Something has to keep ropes and walls away from a 180 mm propeller on an underwater vehicle. Take the propeller's mid-plane and axis as the datum; its blades reach about 10 mm ahead of and behind that plane near the hub, and 4 mm at the tips.

The guard is carried by four tabs at 90° to each other, each 14 mm wide, with outer corners on a 194 mm circle. The tabs come from the motor side and end 7 mm short of the mid-plane. A float lies close by, so stay within 210 mm across. The joint to the tabs is permanent.

Expect a sideways nudge of 150 N anywhere on the rim, without lasting damage. The water jet must pass freely. Twenty a year, in salt water at 0 to 40 °C.

A plain hoop covers the blade tips and leaves the jet open. The tabs set its bore at 194 mm, which gives the blades 7 mm all round; thickness and width are mine to choose.

The worst nudge falls midway between two tabs, on an arc about 155 mm long. Taken as a clamped beam, 150 × 155 / 8 = 2,900 N·mm. A strip 3 mm thick and 30 wide has a modulus of 45 mm³, so it sees 65 MPa. Welding softens 5052 to a yield of about 90 MPa, so that holds. At 2 mm it would be 145 MPa, and the hoop would stay bent.

The 30 mm width runs from 21 mm on the motor side of the mid-plane to 9 mm beyond it. It so covers the blade tips and overlaps the tabs by 14 mm. Outside it measures 200 mm.

It is cut from 5052-H32 sheet and rolled, with a 0.4 mm gap left at the seam for the weld's root.

The part in CadQuery (millimetres):

```python
"""Guard ring, about the propeller's axis. z runs away from the motor, from the hoop's edge on the motor side; the propeller's mid-plane is at z = 21."""

from math import degrees
import cadquery as cq

SEAM_GAP = 0.4  # root of the weld that closes a rolled ring
SHROUD_D = 200
SHROUD_T = 3
RING_L = 30

SHROUD_ANGLE = 360 - degrees(SEAM_GAP / (SHROUD_D / 2))
radius = SHROUD_D / 2 - SHROUD_T
thickness = SHROUD_T
width = RING_L
angle = SHROUD_ANGLE

strip = (
    cq.Workplane("XZ")
    .moveTo(radius, 0)
    .rect(thickness, width, centered=False)
    .revolve(angle, (0, 0, 0), (0, 1, 0))
    .rotate((0, 0, 0), (0, 0, 1), 180 - angle / 2)
)

result = strip
```
